The electronics of an underwater robot sit in two sealed boxes, each with a bolted window. Provide the rim on which the window seals; twelve a year.

The box's wall is a welded strip of 5052, 5 thick, 520 × 336 outside with 45 mm corners. The rim is welded to its open end. On it come a 2.5 mm gasket, which is squeezed to 2, a 15 mm window and a 3 mm bezel. These are held by 24 M6 screws, 30 long: eight along each long side, 65 apart, 178 from the centre line, and four along each short side, 78 apart, 270 from the centre line. Air inside can stand 0.3 bar over the water before a valve opens. The tray of electronics must pass through. The seat has to stay flat enough for the gasket after welding.

Welding decides the alloy: 5052-H32, the same as the wall. The ring is laser-cut in one piece, so the gasket's seat has no joint in it. But the weld can pull the seat out of flat by as much as the 0.5 that the gasket is squeezed, and a ring cut from 10 mm plate would have nothing to spare for milling. So it is cut from 12 mm plate, and its seat is milled flat, down to 10, after welding. The program draws it milled.

Inside it is 510 × 326, flush with the wall, so nothing stands in the tray's way. Outside it is 556 × 372, which makes the ring 23 wide. The screws stand 8 from the outer edge, or 6.6 at the corners, and their holes clear the wall's outside by at least 7, so a 30 mm screw can run through the full 10 of thread without meeting the wall.

At 0.3 bar the window is pushed off with 0.03 × 510 × 326 = 5.0 kN, or 208 N a screw, which is little for 10 mm of M6 thread in aluminium. The thickness is there for the thread and to keep the seat stiff between screws. The 24 holes are tapped after welding, so that the heat can't spoil the threads.

CAD program (CadQuery, mm):

```python
"""Box flange."""

import cadquery as cq

BOX_L = 520
BOX_H = 336
BOX_R = 45
BOX_WALL = 5
BOX_FLANGE = 10  # as milled after welding; the ring is cut from 12 mm plate
BOX_RIM = 18
WINDOW_SCREWS = [(65 * (k - 3.5), v) for k in range(8) for v in (-178, 178)] + [(u, 78 * (k - 1.5)) for k in range(4) for u in (-270, 270)]


def holes(points, d):
    """Through holes along z."""
    return cq.Workplane("XY").pushPoints(points).circle(d / 2).extrude(400, both=True)


def box_outline(grow):
    return cq.Sketch().rect(BOX_L + 2 * grow, BOX_H + 2 * grow).vertices().fillet(BOX_R + grow)


thick = BOX_FLANGE
hole = 6

opening = cq.Workplane("XY").placeSketch(box_outline(-BOX_WALL)).extrude(thick)

result = (
    cq.Workplane("XY")
    .placeSketch(box_outline(BOX_RIM))
    .extrude(thick)
    .cut(opening)
    .cut(holes(WINDOW_SCREWS, hole))
)
```
